Under each end of a pool robot a bar clamps a rubber brush and acts as a skid when the hull meets a step. 4,000 are needed a year, for use in sun, sand and pool water.

Measure x outward from the bar's inner edge, y from the robot's middle and depth down from the hull's flat underside, which is 44 mm above the floor. Four 3.5 mm screws enter the hull at x 17, y ±48 and ±126. The brush's spine is 2 mm thick, 236 mm long and reaches from x 0 to 10, with a bead 0.8 mm deeper from x 7.5 to 10. Its fingers hang down just inside x 0. Tracks run at y ±142. The hull's flat underside ends at x 31, and from there the hull slopes up and out to its end at x 41.

The bar has to grip soft rubber evenly over 236 mm, yet stay shallow enough not to catch. A moulded ASA strip, 33 × 270 mm and 5 mm deep, is meant to do both and leaves 7 mm to each track.

Its upper side has two pockets. The first is 2 mm deep, just as the spine is thick. At 1.7 mm it would squeeze the spine by 0.3 mm at the screws, but not evenly: rubber of 2 MPa pushes back with about 2 N/mm, which would bow the strip by wL⁴/384EI = 2 mm over the 96 mm between the middle screws (E 2,200 MPa, I 97 mm⁴). So it would yield until most of the squeeze was gone, and midway only the bead would hold the brush. At 2 mm no squeeze bows the strip and the bead grips alike all along, behind a step of 0.8 mm. The fingers bend at under 0.1 N each; with 40 mm of finger against 7 mm of spine that pries with 0.6 N every 14 mm, or 0.04 N/mm, which bows the strip (I 91 mm⁴ with the 2 mm pocket) by only 0.04 mm. The second starts at x 7.4 and is 2.8 mm deep; the brush's bead drops into it and hooks behind the step. That second pocket runs on nearly to the outer edge, which thins the section to 2.2 mm and keeps most of the moulding even. The two inner corners, 7 × 16 mm, stay 5 mm thick and may sink a little, which does no harm there.

Posts 12 mm across stand round the screw holes in this hollow, so that tightening does not bend the bar. The hollow stops 4 mm short of the bar's ends, where the outer posts run into the end walls; with walls of 3 mm they would only graze them and leave a gap too thin to mould. The outer corners are rounded at 4 mm and the lower edge at 1 mm, to slide over a step. Screw heads on the bar's underside would stand about 3 mm below it and touch first, and a step's edge could catch on their steel sides. So each head is sunk in a recess 8 mm across and 3 mm deep, with 2 mm of post around it. That leaves 2 mm of ASA under each head, and the bar stays 5 mm deep. The screws are 13 mm long and reach 11 mm into the hull.

The part in build123d (millimetres):

```python
"""Brush bar. Skid under the hull's end; it holds the brush by the bead on its spine.

Here x runs from the robot's middle and z up from the floor: the bar's inner edge lies at x 186, the hull's flat underside at z 44.
"""

from math import radians, tan
from build123d import *

DRAFT = 0.6
CLEAR = {2.9: 3.2, 3.5: 3.9, 4: 4.5, 4.2: 4.6, 4.8: 5.3, 5: 5.5}
TRAY_CHIN = (217, 44)
BAR_X, BAR_Y, BAR_T, BAR_SCREWS = (186, 219), 135, 5, [(203, y) for y in (-126, -48, 48, 126)]
FINGER_W = 12
FINGER_T = 2
FINGERS = [-112, -98, *range(-56, 57, 14), 98, 112]


def lean(height, draft=DRAFT):
    """How far a drafted face moves over this height."""
    return abs(height) * tan(radians(draft))


def figure(corners):
    """A sketch through corners (x, y); a third number rounds that corner."""
    if sum(a[0] * b[1] - a[1] * b[0] for a, b in zip(corners, [*corners[1:], corners[0]])) < 0:
        corners = corners[::-1]
    with BuildSketch() as sketch:
        Polygon(*[c[:2] for c in corners], align=None)
        for x, y, radius in (c for c in corners if len(c) > 2):
            fillet(sketch.vertices().sort_by_distance((x, y, 0))[0], radius)
    return sketch.sketch


def oblong(length, width, radius=0, at=(0, 0)):
    """A sketch of a rectangle, with round corners if it has a radius."""
    with BuildSketch() as sketch:
        with Locations(at):
            if 2 * radius >= width:
                SlotOverall(length, width)
            elif radius:
                RectangleRounded(length, width, radius)
            else:
                Rectangle(length, width)
    return sketch.sketch


def prism(sketch, z0, z1, draft=DRAFT, on=Plane.XY):
    """The sketch at z0, drawn out to z1 and narrowing by the draft on the way."""
    face = sketch.face()
    face = face if face.normal_at().Z * (z1 - z0) > 0 else -face
    with BuildPart() as part:
        extrude(on.offset(z0) * face, amount=abs(z1 - z0), taper=draft)
    return part.part


def turned(corners, at=(0, 0), on=Plane.XY):
    """A round solid from the corners (radius, z) of its half section."""
    with BuildPart() as part:
        revolve(Plane.XZ * figure(corners), axis=Axis.Z)
    return on * Pos(*at) * part.part


def post(diameter, z0, z1, at=(0, 0), on=Plane.XY, draft=DRAFT):
    """A round post or core pin: this diameter at z0, narrowing toward z1."""
    return turned([(0, z0), (diameter / 2, z0), (diameter / 2 - lean(z1 - z0, draft), z1), (0, z1)], at, on)


def hole(diameter, z0, z1, at=(0, 0), on=Plane.XY):
    """A straight round solid: a short hole, a seat or a pin."""
    return post(diameter, z0, z1, at, on, 0)


top, (inner, outer) = TRAY_CHIN[1], BAR_X
with BuildPart() as part:
    add(prism(figure([(inner, -BAR_Y), (outer, -BAR_Y, 4), (outer, BAR_Y, 4), (inner, BAR_Y)]), top, top - BAR_T, 2))
    fillet(part.faces().sort_by(Axis.Z)[0].edges().filter_by(lambda e: e.center().X > inner + 1), 1)
    add(prism(oblong(21, 2 * (FINGERS[-1] + FINGER_W / 2) + 1, at=(inner, 0)), top, top - FINGER_T), mode=Mode.SUBTRACT)  # takes the spine without a squeeze
    add(prism(oblong(outer - inner - 10.4, 2 * BAR_Y - 8, at=((outer + inner) / 2 + 2.2, 0)), top, top - FINGER_T - 0.8), mode=Mode.SUBTRACT)  # takes the bead; its end walls meet the outer posts
    with Locations(*BAR_SCREWS):
        add(post(12, top - 3.5, top))
        add(post(8, top - BAR_T, top - BAR_T + 3), mode=Mode.SUBTRACT)  # sinks the screw's head
        add(hole(CLEAR[3.5], top - BAR_T, top), mode=Mode.SUBTRACT)

result = part.part
```
